The body of a textile cutter joins motor, blade and base. Measured from the blade axis at the blade's front face (x to the heel, y up, z outward), it takes a 1 mm blade, 100 mm across, which a loose pin locks to the body through a 4.3 mm hole at radius 26.5 mm only while the blade's nut is turned; a felt ring 32.8 x 2 mm behind it; a 10 mm axle ending at z −21; a 22.2 x 8 mm worm wheel at z −8.5; a 9 mm worm, 13.8 mm to the nose side and leaning 30° rearward, whose 8 mm tip bush lies 7 to 15 mm below the mesh; the motor face 60 mm up that line, with a 26 mm spigot and three M5 and one M4 bolt on 19 mm radius; a 25 mm sharpening wheel at radius 39 mm, 24° up, tilted 10°; an M5 greaser; M3 guard screws at (55, 0) and (0, 55); M2.5 clip screws at (9.5, −25) and (9.5, −41); and the base, its top at y −48, whose 36.4 mm pocket, 5.8 mm deep about x 1, z 0, takes the body's foot, with three M4 screws at (x, z) (9, −11.5), (−7, −11.5) and (1, 14), two 3 mm dowels at (1, −13) and (−7.5, 8.5), and an M3 screw that passes through the foot at (9.5, 8) into a 3 mm steel sector, its underside at y −49.5. A 20 mm lay passes below, and snags push 100 N sideways 90 mm ahead; 500 yearly.

So many bores at odd angles in one stiff body call for a casting. I choose A356, investment-cast and treated to T6, with every fit machined.

The gear housing is 35.6 mm across, which leaves 30 mm between it and the base. Its 23 mm cavity clears the wheel by 0.4 mm all round. I cast the housing solid and mill the cavity, because the finished floor is only 3 mm thick and would choke the metal's way to the worm boss.

The blade runs in a recess 0.8 mm deeper than its back and 0.8 mm wider in radius. Behind that the plate is 6.2 mm thick, and it continues down as the strut. At the root, about 19 mm wide, the snag's 9.8 N m gives 50 MPa of shear, roughly half of what T6 metal yields at.

The worm's tunnel is 9.6 mm in diameter and ends in the bush's 8 mm seat. Tunnel, seat and motor spigot share one axis, so they are bored in one set-up.

CAD program (FreeCAD, mm):

```python
"""Head."""

from math import asin, cos, degrees, radians, sin
import FreeCAD as App
import Part
from FreeCAD import Vector

PITCH = {2.5: 0.45, 3: 0.5, 4: 0.7, 5: 0.8, 6: 1}  # ISO metric coarse
BASE_T = 10
SECTOR_TOP, SECTOR_T = 11.5, 3.04  # let into the base
SECTOR_Z = SECTOR_TOP - SECTOR_T
SECTOR_SCREW = (9.5, -8)
FOOT_AT, FOOT_D, FOOT_Z, FOOT_FLAT = (1, 0), 36, 4.2, -12.7
FOOT_SCREWS = [(FOOT_AT[0] + 14 * cos(radians(a)), 14 * sin(radians(a))) for a in (55, 125, 270)]
FOOT_DOWELS = [(1, 13), (-7.5, -8.5)]
DOWEL_D = 3
DOWEL_SLIP = DOWEL_D + 0.03
AXIS_Z, LEAN = 58, 30
BLADE_D = 100
BLADE_BEVEL = 10
BLADE_LAND = 0.05
LOCK_R = 26.5
LOCK_D = 4.3
HEAD_LOCK_ANGLE = -20
PLATE_R, RIM_Z, RECESS_R, RECESS_Z, PLATE_BACK = 52.5, -0.3, 50.8, -1.8, -8
NECK_U, NECK_RIB, EAR_TOP, EAR_X, EAR_R, THROAT_X = (-35, 5), 40, 50, 58.5, 16, -1
HOUSING_R, HOUSING_Z, EYE_BOSS_D, EYE_Z = 18, -17, 20, -21
CAVITY_D, CAVITY_Z, FELT_SEAT_D, FELT_SEAT_Z = 23, -14, 33, -2.9
TUNNEL_D, TUNNEL_BOSS_D = 9.6, 16
FLANGE_W, FLANGE_D, FLANGE_T, SPIGOT_D, SPIGOT_H = 60, 49, 4, 26, 2
BOLT_R, BOLT_ANGLES, EARTH_ANGLE = 19, (30, 150, 270), 90
SLOT_Z = 0.8  # the blade's slot in the foot reaches from the recess to here
NORMAL_MODULE = 0.9
STARTS = 3
TEETH = 21
WORM_PD = 7.2
HELIX = degrees(asin(STARTS * NORMAL_MODULE / WORM_PD))
MODULE = NORMAL_MODULE / cos(radians(HELIX))
GEAR_Z = -8.5
CENTRES = (MODULE * TEETH + WORM_PD) / 2
WORM_TIP = -6
TIP_BUSH = (8, 4, 8)
TIP_BUSH_Z = -15
TIP_SEAT, TIP_FLOOR = TIP_BUSH_Z - FLANGE_W, TIP_BUSH_Z - FLANGE_W - 0.6  # from the flange
AXLE_SEAT_D = 10
CLIP_SCREWS = [(9.5, -25), (9.5, -41)]
REAR_SCREWS = [(55, 0), (0, 55)]
STONE_ANGLE, STONE_R, STONE_GAP = 24, 38.5, 2
STONE_D = 25
COLLAR_Z = 10.5
STONE_BOSS_D = 33
STONE_BOSS_Z = 17
GUIDE_D = 9
GREASER_AT = (-10.5, 17, -20.5)
GREASER_D = 11
GREASER_TAP = 10
X, Y, Z = Vector(1, 0, 0), Vector(0, 1, 0), Vector(0, 0, 1)
BASE_IN_HEAD = App.Placement(Vector(0, -AXIS_Z, 0), App.Rotation(X, -90))
LEANING = App.Placement(Vector(0, 0, 0), App.Rotation(Z, -LEAN))
ALONG = LEANING * App.Placement(Vector(0, 0, 0), App.Rotation(X, -90))
MOTOR_IN_HEAD = ALONG * App.Placement(Vector(-CENTRES, -GEAR_Z, FLANGE_W), App.Rotation())
BEVEL_IN_HEAD = App.Placement(Vector(0, 0, 0), App.Rotation(Z, STONE_ANGLE)) * App.Placement(
    Vector(BLADE_D / 2, 0, -BLADE_LAND), App.Rotation(Y, 180 - BLADE_BEVEL)
)
STONE_IN_HEAD = BEVEL_IN_HEAD * App.Placement(
    Vector(BLADE_D / 2 - STONE_R, 0, STONE_GAP), App.Rotation()
)  # its face lies parallel to the bevel
GREASER_IN_HEAD = LEANING * App.Placement(Vector(*GREASER_AT), App.Rotation(X, 180))


def polar(r, angle):
    return r * cos(radians(angle)), r * sin(radians(angle))


def placed(piece, place):
    piece = piece.copy()
    piece.Placement = place * piece.Placement
    return piece


def rod(d, z0, z1, at=(0, 0)):
    return Part.makeCylinder(d / 2, abs(z1 - z0), Vector(at[0], at[1], min(z0, z1)))


def rods(d, z0, z1, points):
    return Part.makeCompound([rod(d, z0, z1, at) for at in points])


def drilled(d, z0, z1):
    """A hole from z0 down to z1, with the drill's tip below."""
    tip = 0.3 * d
    return rod(d, z0, z1).fuse(Part.makeCone(0, d / 2, tip, Vector(0, 0, z1 - tip))).removeSplitter()


def tapped(d, z0, z1):
    """A blind thread from z0 to z1; its drill goes two pitches further."""
    pitch = PITCH[d]
    return rod(d, z0, z1).fuse(drilled(d - pitch, z0, z1 - 2 * pitch)).removeSplitter()


def block(x0, x1, y0, y1, z0, z1):
    return Part.makeBox(x1 - x0, y1 - y0, z1 - z0, Vector(x0, y0, z0))


def plate(points):
    """A polygon as thick as the head's plate."""
    corners = [Vector(x, y, PLATE_BACK) for x, y in points]
    return Part.Face(Part.makePolygon(corners + corners[:1])).extrude(Vector(0, 0, RIM_Z - PLATE_BACK))


def head_plate():
    corner = (EAR_X, (EAR_TOP - EAR_X * sin(radians(LEAN))) / cos(radians(LEAN)))
    ear = plate([(0, 0), polar(PLATE_R - 2, -8), (EAR_X, -3), corner, polar(EAR_TOP, 90 - LEAN)])
    middle = Vector(corner[0], corner[1], (PLATE_BACK + RIM_Z) / 2)
    ear = ear.makeFillet(EAR_R, [min(ear.Edges, key=lambda e: e.CenterOfMass.distanceToPoint(middle))])
    neck = placed(block(*NECK_U, 0, FLANGE_W - FLANGE_T, PLATE_BACK, RIM_Z), LEANING)
    throat = (THROAT_X, (-HOUSING_R - THROAT_X * sin(radians(LEAN))) / cos(radians(LEAN)))
    dx, dy = polar(70, 180 - LEAN)
    opening = plate([throat, (throat[0] + dx, throat[1] + dy), (-70, -70), (THROAT_X, -70)])
    return rod(2 * PLATE_R, PLATE_BACK, RIM_Z).fuse(ear).fuse(neck).cut(opening).removeSplitter()


def head_casting():
    """The head before its bores."""
    foot = BASE_T - AXIS_Z
    eye = EYE_BOSS_D / 2 + 1
    housing = rod(2 * HOUSING_R - 0.4, PLATE_BACK, HOUSING_Z)
    housing = housing.makeFillet(3, [min(housing.Edges, key=lambda e: e.CenterOfMass.z)])
    housing = housing.fuse(rod(EYE_BOSS_D, HOUSING_Z, EYE_Z)).removeSplitter()
    eye_edges = [
        e for e in housing.Edges if abs(e.CenterOfMass.z - HOUSING_Z) < 0.5 and e.BoundBox.XMax < eye
    ]
    housing = housing.makeFillet(1, eye_edges)
    stone_boss = Part.makeCone(
        (STONE_BOSS_D + 5) / 2, (STONE_BOSS_D - 3) / 2, STONE_BOSS_Z + 2, Vector(0, 0, -2)
    )
    tunnel = (
        rod(TUNNEL_BOSS_D, -FLANGE_W - HOUSING_R, -FLANGE_T)
        .fuse(block(-TUNNEL_BOSS_D / 2, TUNNEL_BOSS_D / 2, GEAR_Z - PLATE_BACK, 0, -FLANGE_W - HOUSING_R, -FLANGE_T))
        .fuse(rod(FLANGE_D, -FLANGE_T, 0))
        .removeSplitter()
    )
    # stiffens the neck
    rib = block(NECK_U[0] + 1, -CENTRES, NECK_RIB, FLANGE_W - FLANGE_T, PLATE_BACK - 2.5, PLATE_BACK)
    # the strut grows out of the foot
    root = placed(rod(FOOT_D, BASE_T, BASE_T + 0.3, FOOT_AT), BASE_IN_HEAD).common(
        block(THROAT_X, PLATE_R, foot, 0, PLATE_BACK, RECESS_Z)
    )
    return (
        head_plate()
        .fuse(housing)
        .fuse(placed(stone_boss, STONE_IN_HEAD))
        .cut(rod(4 * PLATE_R, RIM_Z, 5))
        .removeSplitter()
        .fuse(placed(tunnel, MOTOR_IN_HEAD))
        .fuse(placed(rib, LEANING))
        .fuse(placed(rod(GREASER_D, GREASER_AT[2] - PLATE_BACK, 0), GREASER_IN_HEAD))
        .removeSplitter()
        .cut(rod(2 * RECESS_R, RECESS_Z, 0))
        .cut(block(-PLATE_R, PLATE_R, foot - 10, foot + 0.3, PLATE_BACK, 0))  # clears the base
        .fuse(placed(rod(FOOT_D, FOOT_Z, BASE_T, FOOT_AT), BASE_IN_HEAD))
        .fuse(root)
        .cut(block(-FOOT_D, FOOT_FLAT, foot - 10, foot, -FOOT_D, FOOT_D))
        .removeSplitter()
    )


head = (
    head_casting()
    .cut(rod(2 * RECESS_R, RECESS_Z, SLOT_Z))
    .cut(block(-FOOT_D, FOOT_D, SECTOR_Z - AXIS_Z, 0, SLOT_Z, FOOT_D))  # seat of the sector
    .cut(rod(FELT_SEAT_D, FELT_SEAT_Z, 0))
    .cut(rod(CAVITY_D, CAVITY_Z, 0))
    .cut(rod(AXLE_SEAT_D, EYE_Z, 0))
)

for tool in (
    rod(SPIGOT_D + 0.1, -SPIGOT_H - 0.2, 0),
    drilled(TUNNEL_D, 0, WORM_TIP - FLANGE_W),
    rod(TIP_BUSH[0], 0, TIP_SEAT),
    rod(TIP_BUSH[0] - 0.2, 0, TIP_FLOOR),
    rods(5.5, -FLANGE_T, 0, [polar(BOLT_R, a) for a in BOLT_ANGLES]),
    rod(4.5, -FLANGE_T, 0, polar(BOLT_R, EARTH_ANGLE)),
):
    head = head.cut(placed(tool, MOTOR_IN_HEAD))

head = (
    head.cut(placed(rod(STONE_D + 2, -10, COLLAR_Z + 0.5), STONE_IN_HEAD))
    .cut(placed(rod(GUIDE_D, 0, STONE_BOSS_Z), STONE_IN_HEAD))
    .cut(placed(tapped(5, 0, -GREASER_TAP), GREASER_IN_HEAD))
    .cut(placed(rods(4, FOOT_Z, BASE_T, FOOT_SCREWS), BASE_IN_HEAD))
    .cut(placed(rods(DOWEL_SLIP, FOOT_Z, BASE_T, FOOT_DOWELS), BASE_IN_HEAD))
    .cut(placed(rod(3.4, FOOT_Z, SECTOR_Z, SECTOR_SCREW), BASE_IN_HEAD))
)

for d, places in ((3, REAR_SCREWS), (2.5, CLIP_SCREWS), (LOCK_D, [polar(LOCK_R, HEAD_LOCK_ANGLE)])):
    head = head.cut(rods(d, PLATE_BACK - 4, 0, places))

result = head.removeSplitter()
Part.show(result)
```
